Needed: the second moving piece in a toy's reduction gear. It takes the drive from a worm and passes it to a larger spur wheel.

Datum: x along its own axis, zero at the worm's axis.
- Worm: acetal, single start, right-handed, module 0.5, pitch diameter 5 mm, 7.5 mm from this axis and square to it. This step reduces 20 to 1.
- Next wheel: acetal, 24 teeth, module 0.5, 20°, profile shift -0.2, from x 2.2 to 4.9, 8.5 mm away. This step reduces 2.4 to 1.
- Both wheels float by 0.2 mm each way; wheels that don't mesh must stay 0.5 mm apart.
- It turns on a fixed steel pin, 2 mm across. Case faces stand at x -1.5 and 5.3.
- Speed 390 rpm; torque up to 8 mN·m when the toy's clutch slips.
- Greased; 200,000 a year.

The two ratios fix the teeth: 20 for the worm and 24/2.4 = 10 for the next wheel. Both rings are one moulding, so no joint has to carry the torque. Both neighbours are acetal, so I choose PA6, since unlike plastics wear less on each other.

The wheel is 2.6 mm wide, centred on the worm. Its teeth are straight. They touch the worm only over a small area, but the load is just 8/5 = 1.6 N, and straight teeth leave the mould without turning.

The pinion runs from x 1.3 to 5.1, so it covers the next wheel in the middle position and the wheels stay 0.5 mm apart with all float taken up. Ten teeth are few and have thin roots; a profile shift of +0.2 thickens them and matches the other wheel's -0.2. They carry 8/2.5 = 3.2 N. The bore is 2.1 mm, free on the pin, and leaves 0.9 mm under the pinion's teeth.

The part in CadQuery (millimetres):

```python
"""Worm gear. Its axis lies along z here, which is the brief's x; both have the same zero."""

import math
import cadquery as cq

PIN = 2
MODULE, BACKLASH, SHIFT = 0.5, 0.06, 0.2
WORM_WHEEL = 20
FIRST_PINION = 10
WORM_GEAR_X = (-1.3, 1.3, 5.1)


def cos(angle):
    return math.cos(math.radians(angle))


def tan(angle):
    return math.tan(math.radians(angle))


def gear_outline(teeth, z, shift=0.0):
    """Involute teeth at 20 degrees; the first points along x."""
    pitch = MODULE * teeth / 2
    base, root, tip = pitch * cos(20), pitch + MODULE * (shift - 1.25), pitch + MODULE * (shift + 0.95)

    def flank(r, hand, turn):
        angle = math.acos(min(base / r, 1))
        half = (MODULE * (math.pi / 2 + 2 * shift * tan(20)) - BACKLASH) / (2 * pitch) + tan(20) - math.radians(20) - math.tan(angle) + angle
        return r * math.cos(turn + hand * half), r * math.sin(turn + hand * half)

    outline = cq.Workplane("XY", origin=(0, 0, z)).moveTo(*flank(root, -1, 0))
    for k in range(teeth):
        turn, after = 2 * math.pi * k / teeth, 2 * math.pi * (k + 1) / teeth
        up, down = ([flank(r, hand, turn) for r in (root, base, (base + tip) / 2, tip)] for hand in (-1, 1))
        outline = (
            outline.lineTo(*up[1])
            .threePointArc(up[2], up[3])
            .lineTo(*down[3])
            .threePointArc(down[2], down[1])
            .lineTo(*down[0])
            .lineTo(*flank(root, -1, after))
        )
    return outline.close()


faces = WORM_GEAR_X
wheel = gear_outline(WORM_WHEEL, faces[0]).extrude(faces[1] - faces[0])
pinion = gear_outline(FIRST_PINION, faces[1], SHIFT).extrude(faces[2] - faces[1])

result = (
    wheel.union(pinion)
    .faces(">Z")
    .workplane(origin=(0, 0, faces[2]))
    .hole(PIN + 0.1)
)
```
